Basalt dust must stay out of a slow pivot on our test rover. A swinging arm has a flat inner face that faces the end of a fixed collar, 2.5 mm away, and swings ±20° against it.

All sizes are from the pivot axis. The collar's end face is a ring from 34 to 44 mm diameter; inside it a 33 mm shaft flange turns. Below the axis the face widens into a lobe round a curved slot. The slot's centre line has a radius of 25 mm and spans 19.3° to each side of straight down; the slot is 5.6 mm wide, and the lobe 12 mm wide along an arc of ±20° at the same radius. A 5 mm pin from the arm moves in that slot. Both the bore and the slot have to be kept clean. There is no pressure and hardly any speed, and the pivot must stay free. Six a year.

Two openings need wiping, and one is a curved slot, so a round lip seal cannot do it. A flat gasket shaped like the collar's face can. Wool felt suits slow, dry rubbing: it holds the dust in its fibres and drags little.

It is 3 mm thick in a 2.5 mm gap, a squeeze of 17%, which keeps it on the arm's face without clamping the pivot. An adhesive back fixes it to the collar, so the arm slides over the free side.

The outline follows the collar: 44 mm round with the lobe below, the inner corners rounded to 7 mm. The 34 mm bore clears the shaft's flange by 0.5 mm all round. The slot is cut out at 5.6 mm for the pin, leaving about 3.2 mm of felt outside it and 5.2 mm between it and the bore. Flat sheet can be cut to this shape with a simple knife tool.

The part in build123d (millimetres):

```python
"""Pivot seal. Self-adhesive wool felt on the collar's end. It wipes the rocker's inner face all round the bore and the stop slot, and keeps the sand out of both"""

import math
from build123d import *

SWING = 20  # rocker travel each way
STOP_R = 25
STOP_PIN_D = 5
STOP_PLAY = 0.6
AXLE_D = 34
FELT_T = 3
COLLAR_D = 44
LOBE_W = 12
SUB = Mode.SUBTRACT
STOP_ARC = SWING - math.degrees(STOP_PLAY / 2 / STOP_R)


def collar_outline():
    with BuildSketch() as outline:
        Circle(COLLAR_D / 2)
        SlotArc(CenterArc((0, 0), STOP_R, -90 - SWING, 2 * SWING), LOBE_W)
        fillet([v for v in outline.vertices() if v.Y < -1 and abs(math.hypot(v.X, v.Y) - COLLAR_D / 2) < 0.01], 7)
    return outline.sketch


def stop_slot():
    with BuildSketch() as slot:
        SlotArc(CenterArc((0, 0), STOP_R, -90 - STOP_ARC, 2 * STOP_ARC), STOP_PIN_D + STOP_PLAY)
    return slot.sketch


with BuildPart() as seal:
    with BuildSketch():
        add(collar_outline())
        Circle(AXLE_D / 2, mode=SUB)
        add(stop_slot(), mode=SUB)
    extrude(amount=FELT_T)

result = seal.part
```
